- Fixed core of a drone's outrunner motor: it carries the stator and both bearings, and stands on the motor mount.
- Heights are from the arm tube's axis. The mount's deck is at 25, with a 30 mm pocket 2 deep and four 4.5 mm holes on a 38 mm circle, countersunk from below through 6 mm of metal.
- Stator: 32 mm bore from 32 to 48. Its coils begin at 54 mm diameter and hang down to 29.
- Bearings 12 x 24 x 6 lie at 27 to 33 and 43 to 49. The rotor's hub turns just above 49. Its shaft ends at 24.5, and a circlip on it, at 26 to 27, bears on the lower bearing's inner ring from below.
- The air gap is 0.4 mm, so stator and bearings must share one axis.
- Peak loads: 96 N of lift, 3.5 N·m of torque. The stator's heat leaves through this part.
- 12,000 a year.

With an air gap of 0.4 mm, concentricity comes first. The base is therefore turned, with both bearing seats and the stator's seat held to 0.03 mm. Aluminium 6061-T6 also leads the stator's heat down to the deck.

A 21 mm bore between the bearings leaves a shoulder for each. Lift pulls the lower bearing up against its shoulder, so the load doesn't rely on the press fit. Around the bearings, 4 mm of wall remains under the 31.95 mm stator seat. The stator is bonded there: 3.5 N·m over 16 mm of length shears the glue by only 0.14 MPa.

The flange is 48 mm across, 3 mm clear of the coils all round, and 6 mm thick to give four M4 threads their full hold. A 1.5 mm pilot centres the base in the deck's pocket. Bearing and stator edges are chamfered for assembly. The part is anodised with its fits masked.

The model, in CadQuery:

```python
"""Motor base."""

import cadquery as cq

TIER = 50  # height of a motor mount, half of it above the arm tube's axis
BOND = 0.1  # usual play on the diameter of a bonded seat; the stator's has half, to keep it centred
LEAD_IN = 0.5
DECK_Z = TIER / 2
PILOT_D = 30
PILOT_H = 1.5
FLANGE_D, FLANGE_TOP, MOTOR_PCD = 48, 31, 38
STEP_D, STATOR_BORE, STATOR_Z, BASE_TOP = 34, 32, 32, 49
BEARING_D = 24
BEARING_W = 6
SHOULDER_D = 21
BEARING_Z = (27, BASE_TOP - BEARING_W)
BEARING_PRESS = 0.01


def half_section(*corners):
    """The section of a turned piece from its corners (diameter, z)."""
    return cq.Workplane("XZ").polyline([(d / 2, z) for d, z in corners]).close()


low, seat, bore, c = DECK_Z - PILOT_H, STATOR_BORE - BOND / 2, BEARING_D - BEARING_PRESS, LEAD_IN
base = half_section(
    (bore + 2 * c, low), (PILOT_D - 0.05 - 2 * c, low), (PILOT_D - 0.05, low + c), (PILOT_D - 0.05, DECK_Z), (FLANGE_D, DECK_Z),
    (FLANGE_D, FLANGE_TOP), (STEP_D, FLANGE_TOP), (STEP_D, STATOR_Z), (seat, STATOR_Z), (seat, BASE_TOP - c), (seat - 2 * c, BASE_TOP),
    (bore + 2 * c, BASE_TOP), (bore, BASE_TOP - c), (bore, BEARING_Z[1]), (SHOULDER_D, BEARING_Z[1]),
    (SHOULDER_D, BEARING_Z[0] + BEARING_W), (bore, BEARING_Z[0] + BEARING_W), (bore, low + c),
).revolve(360, (0, 0, 0), (0, 1, 0))

holes = (
    cq.Workplane("XY", origin=(0, 0, DECK_Z))
    .polarArray(MOTOR_PCD / 2, 0, 360, 4)
    .circle(4 / 2)
    .extrude(FLANGE_TOP - DECK_Z)
)

result = base.cut(holes)
```
